Attendants empty a pool robot's ring filter every day. This cage stands in the filter bowl, carries a fine cartridge inside and a mesh sleeve outside, and lifts out by hand. Heights are from the bowl's floor.

- A collar in the floor, 169 mm across and 6.4 mm high, centres the cage.
- The bowl's rim is at 129.4 mm, 292 mm across outside, with a 2.6 mm wall. Inside, the bowl is 282 mm across at the floor.
- The cartridge is 209 mm across outside, 172 mm inside and 133 mm high to its sealing lip.
- A foam pad in the lid has its underside at 133.4 mm. It must be pressed 2 to 3 mm, level with the cartridge's lip, and keep dirty water from the clean side and from leaking out.
- Water flows inward, 34 m³/h, at up to 0.06 bar.
- Chlorine, wet hands.
- 2,000 a year.

The cage should be mostly opening, and its mould should need no slides. So each of the three hoops is 3.3 mm larger in radius than the one below, but only 1.9 mm wide. Seen from above they never overlap, so two mould halves can part without slides. Steel that slides shut needs about 3°, or it wears and the windows flash. Here the hoops are offset by 1.4 mm in 24.4 mm of height, or 3.3°, and the lowest clears the bottom ring by 1.3 mm, or 3.1°. Five hoops with steps of 2.2 mm would fill the same height, but their offset would be only 0.3 mm in 15.2 mm, or 1.1°, and 0.2 mm at the bottom ring. Twenty-four ribs join the hoops and support the mesh.

PP withstands chlorine and knocks. The bottom ring clears the collar by about 0.4 mm. It is 2 mm thick, and its top is 3 mm above the floor. The cartridge's lip then stands at about 136 mm.

The top flange rests on the bowl's rim. Two thin lips on it also reach 135.9 mm and press the pad by 2.5 mm. The outer lip seals the bowl, and the inner one keeps dirty water from passing over the top of the mesh. Two finger slots, 13 mm wide, lie between the lips, so they open only to the dirty side.

The cage can't land hard on both rim and floor. If flange and bottom ring were exactly 129.4 mm apart, like rim and floor, a few tenths of a millimetre of moulding tolerance would leave one of them open. If it were the ring, dirty water would pass under it and up the 0.4 mm gap at the collar, past both mesh and cartridge. So the ring's underside stands 1 mm above the floor, and a ring of the pad's foam, 3 mm wide and 2 mm thick, is glued under it. The foam is 188 mm across inside, so it lies under the middle of the cartridge's end, and the shut lid squeezes it through the cartridge. The flange then always lands on the rim, and the foam closes the gap at the floor. Glue doesn't hold on bare PP, so the ring gets a polyolefin primer first. The program below draws the moulding without the foam.

CAD program (CadQuery, mm):

```python
"""Filter basket. Z points up, and the bowl's floor is at z = 173.6."""

import math
import cadquery as cq

PLATE_Z = 315
PAD_THICK = 8
PAD_SQUEEZE = 2.5
LIP_Z = PLATE_Z - PAD_THICK + PAD_SQUEEZE
CHAMBER_R = 146
CHAMBER_Z = (171, 303)
CHAMBER_HOLE = 82
CHAMBER_WALL = 2.6
CAGE_R, CAGE_STEP, CAGE_TOP, HOOPS, CAGE_RIBS = 107, 3.3, 283, 3, 24
RING_GAP = 1  # between the bottom ring and the bowl's floor, closed by a glued-on foam ring 2 mm thick
BASKET_Z = CHAMBER_Z[0] + CHAMBER_WALL


def polar(r, angle):
    return r * math.cos(math.radians(angle)), r * math.sin(math.radians(angle))


def turned(*profile):
    """The body that a profile of (radius, z) sweeps about Z."""
    return cq.Workplane("XZ").polyline(profile).close().revolve(360, (0, 0, 0), (0, 1, 0))


def around(count):
    return [360 * k / count for k in range(count)]


def hoop(k):
    """Inner radius and underside of the basket's hoops, each a step wider than the last."""
    return CAGE_R + CAGE_STEP * k, BASKET_Z + (CAGE_TOP - BASKET_Z) * k / (HOOPS + 1)


def cage_rib(k):
    """The rib from a hoop to the next. It is widest along the line on which the mould shuts."""
    (r0, z0), (r1, z1) = hoop(k), hoop(k + 1)
    foot = [(r0, 0.65), (r0 + 1.95, 1.6), (r0 + 2.4, 1.38)]
    head = [(r1 - 0.45, 1.35), (r1 + 0.05, 1.6), (r1 + 2, 0.65)]
    outlines = []
    for half, z in ((foot, z0 + 3), (head, z1)):
        corners = [*half, *[(r, -y) for r, y in half[::-1]]]
        outlines.append(cq.Wire.makePolygon([cq.Vector(x, y, z) for x, y in corners], close=True))
    return cq.Solid.makeLoft(outlines, True)


def arc_slot(r, half_angle, width):
    """The outline of a round-ended slot along an arc about Z, centred on +x."""
    (x, y), (dx, dy) = polar(r, half_angle), polar(width / 2, half_angle + 90)
    inner, outer = r - width / 2, r + width / 2
    return (
        cq.Workplane("XY", origin=(0, 0, top - 1))
        .moveTo(*polar(outer, -half_angle))
        .threePointArc((outer, 0), polar(outer, half_angle))
        .threePointArc((x + dx, y + dy), polar(inner, half_angle))
        .threePointArc((inner, 0), polar(inner, -half_angle))
        .threePointArc((x + dx, -y - dy), polar(outer, -half_angle))
        .close()
    )


(r0, z0), (r1, z1), top = hoop(0), hoop(HOOPS + 1), CHAMBER_Z[1]
basket = turned((CHAMBER_HOLE + 3, z0 + RING_GAP), (r0 + 2, z0 + RING_GAP), (r0 + 2, z0 + 3), (CHAMBER_HOLE + 3, z0 + 3))
lips = [corner for r in (CHAMBER_R + 1, r1 + 7.2) for corner in ((r, top + 3), (r - 0.4, LIP_Z), (r - 1.8, LIP_Z), (r - 2.2, top + 3))]
basket = basket.union(
    turned((r1, z1), (r1 + 2.6, z1), (r1 + 5.6, top - 1), (r1 + 6.6, top), (CHAMBER_R + 1, top), *lips, (r1 + 3, top + 0.5))
)
for r, z in map(hoop, range(1, HOOPS + 1)):
    basket = basket.union(turned((r, z), (r + 1.9, z), (r + 1.9, z + 3), (r, z + 3)))

ribs = [
    rib.rotate(cq.Vector(0, 0, 0), cq.Vector(0, 0, 1), angle)
    for rib in map(cage_rib, range(HOOPS + 1))
    for angle in around(CAGE_RIBS)
]
basket = basket.union(cq.Workplane("XY").newObject(ribs))

slot = arc_slot(135, 11, 13).extrude(6)
for angle in (0, 180):
    basket = basket.cut(slot.rotate((0, 0, 0), (0, 0, 1), angle))

result = basket
```
